Beside each shoulder of a suit's wearer there's an open bearing in a flat aluminium wall, and it wants a cover that clothing slides over. Take the bearing's axis and the wall's face as datum.

The bearing's boss is 25 mm across and stands 2 mm proud. The wall is 2 mm thick and has three 3.4 mm holes on a 42 mm circle, 120° apart. Only the far side of the wall can be reached with a screwdriver, and the screws are 2.9 x 9.5 tapping screws. A beam runs past 32 mm from the axis. The cover may stand out 30 mm at most. It sees knocks and the odd shower, no steady load. It should be red like the housing. Forty a year.

A taper has no edge for a sleeve to catch on, so the cover is a closed cone, 63 mm across at the wall and 34 at the tip, 26 mm high. The base clears the beam by 0.5 mm.

It carries nothing, and forty a year don't pay for a mould, so it is printed in PA12 and painted red. Flank and tip are about 1.5 mm thick. The hollow inside clears the boss easily.

The screws come from behind and need depth that a thin skin lacks. Three ribs, 6.4 mm wide, run up inside the flank at the screw circle. Each has a 2.3 mm pilot hole 8.5 deep. A 9.5 mm screw through the 2 mm wall bites 7.5 mm and doesn't bottom. No screw shows from outside.

CAD program (build123d, mm):

```python
"""Cone."""

from functools import cache
from math import acos, cos, radians, sin, tan
from build123d import *

PILOT_HOLE = 2.3
CONE_D, CONE_TIP_D, CONE_LONG, CONE_PCD = 63, 34, 26, 42
PZ = (0, 0, 1)
NZ = (0, 0, -1)
ORIGIN = (0, 0, 0)
DOWN = (Align.CENTER, Align.CENTER, Align.MAX)
CUT = Mode.SUBTRACT


def spot(origin=ORIGIN, z=PZ, x=None):
    """A place at origin whose Z axis points along z."""
    return Location(Plane(origin, x_dir=x, z_dir=z))


def polar(r, angle):
    return r * cos(radians(angle)), r * sin(radians(angle))


def ring(pcd, count, start=0, z=0, centre=(0, 0)):
    """Points on a bolt circle."""
    return [(centre[0] + x, centre[1] + y, z) for x, y in (polar(pcd / 2, start + 360 * k / count) for k in range(count))]


def corner(before, at, after, r):
    """Start, middle and end of the arc that rounds a corner."""
    a, b = (before - at).normalized(), (after - at).normalized()
    half = acos(a.dot(b)) / 2
    return at + a * (r / tan(half)), at + (a + b).normalized() * (r / sin(half) - r), at + b * (r / tan(half))


def outline(points, r=0, mode=Mode.ADD):
    """A polygon in the open sketch; a point's third number, or r, rounds its corner."""
    flat = [Vector(p[0], p[1]) for p in points]
    radii = [p[2] if len(p) > 2 else r for p in points]
    turns = [corner(flat[k - 1], p, flat[(k + 1) % len(flat)], radii[k]) if radii[k] else (p,) for k, p in enumerate(flat)]
    edges = []
    for last, turn in zip(turns[-1:] + turns, turns):
        if (turn[0] - last[-1]).length > 1e-6:
            edges.append(Edge.make_line(last[-1], turn[0]))
        if len(turn) > 1:
            edges.append(Edge.make_three_point_arc(*turn))
    face = Face(Wire(edges))
    add(face if face.normal_at().Z > 0 else -face, mode=mode)


def drill(points, normal, d, deep):
    with Locations(*[spot(p, normal) for p in points]):
        Cylinder(d / 2, deep, align=DOWN, mode=CUT)


def turned(profile, mode=Mode.ADD):
    """Revolves (diameter, z) corners about Z."""
    with BuildSketch(Plane.XZ) as half:
        outline([(d / 2, z) for d, z in profile])
    revolve(half.sketch, Axis.Z, mode=mode)


@cache
def make_cone():
    with BuildPart() as cone:
        turned([(CONE_D - 3, 0), (CONE_D, 0), (CONE_D, 2), (CONE_TIP_D, CONE_LONG), (0, CONE_LONG), (0, CONE_LONG - 1.5), (CONE_TIP_D - 1.5, CONE_LONG - 1.5), (CONE_D - 3, 1.5)])
        with BuildSketch(Plane.XZ):  # ribs for the screws
            outline([(CONE_PCD / 2 - 3.5, 0), (CONE_D / 2 - 1, 0), (CONE_D / 2 - 1, 2), (CONE_PCD / 2 - 3.5, CONE_LONG - 2.5)])
        rib = extrude(amount=3.2, both=True, mode=Mode.PRIVATE)
        with PolarLocations(0, 3):
            add(rib)
        drill(ring(CONE_PCD, 3), NZ, PILOT_HOLE, 8.5)
    return cone.part


result = make_cone()
```
